Please design the door that closes the battery bay of a tracked carrier and carries its cooling fan.

Datum: the middle of the doorway, seen from outside. The doorway is 520 wide and 132 high in a flat 2 mm steel wall. Around it the wall has ten M6 threads: at x ±280 and ±93.3 on y ±86, and at x ±280 on y 0. Their heads are 13 across and stand 2 mm proud. A foam seal 12 wide and 3 thick runs round the opening, starting 1 mm outside its edge, and should be pressed to 2 mm.

The fan hangs inside, 130 to the left and 3 up: 120 square, 116 mm air opening, M4 screws on a 105 mm square. A grille with the same holes goes outside. Together they weigh under 0.5 kg.

Flat room on the wall: 310 to each side, 101 up and down. Rain, mud and stones. 60 a year.

The door has to press a seal evenly, carry a light fan and come off for each battery change. A flat sheet does this. I use 2 mm S235, laser-cut in one pass and then painted, with no folds.

It measures 584 x 196, which is 32 beyond the doorway on every side. That puts 12 mm of sheet outside the screw centres and stays inside the flat of the wall. The corners have a radius of 12 about the corner screws.

The ten holes are 6.6 for M6. The sheet is drawn down onto the thread heads, which stop it 2 mm off the wall, so the foam is pressed to the right height however hard the screws are turned. The longest gap between screws is 187 mm.

The air hole is 116, the full opening of the fan, with four 4.5 holes on the 105 square, so the same M4 screws can hold grille, door and fan.

CAD program (CadQuery, mm):

```python
"""Bay door."""

import cadquery as cq

SIDES = ENDS = (-1, 1)
CLEAR = {3: 3.4, 4: 4.5, 5: 5.5, 6: 6.6, 8: 9, 10: 11, 20: 21}  # clearance holes by thread
DOORWAY = (520, 132)
COVER_T = 2
COVER_RIM = 32
SCREW_RIM = 20
FAN_SCREWS = 105
FAN_HOLE = 116
FAN_RISE = 3
BAY_X = 130


def grid(wide, long):
    """Two or four places about the origin."""
    return sorted({(s * wide / 2, e * long / 2) for s in SIDES for e in ENDS})


def foot_plate(size, holes, thickness, corner, screw):
    return (
        cq.Workplane("XY")
        .rect(*size)
        .extrude(thickness)
        .edges("|Z")
        .fillet(corner)
        .faces(">Z")
        .workplane(origin=(0, 0, 0))
        .pushPoints(holes)
        .hole(CLEAR[screw])
    )


def rim_screws(opening, each):
    """The screws round an opening: so many along each long side, and one in the middle of each short side."""
    x, y = [size / 2 + SCREW_RIM for size in opening]
    return [(x * (2 * k / (each - 1) - 1), e * y) for e in ENDS for k in range(each)] + [(s * x, 0) for s in SIDES]


DOOR_SCREWS = rim_screws(DOORWAY, 4)
FAN_AT = (-BAY_X, FAN_RISE)
opening = DOORWAY
screws = DOOR_SCREWS
vent = FAN_AT

sheet = (
    foot_plate([size + 2 * COVER_RIM for size in opening], screws, COVER_T, 12, 6)
    .faces(">Z")
    .workplane(origin=(*vent, 0))
    .pushPoints([(0, 0)])
    .hole(FAN_HOLE)
    .pushPoints(grid(FAN_SCREWS, FAN_SCREWS))
    .hole(CLEAR[4])
)

result = sheet
```
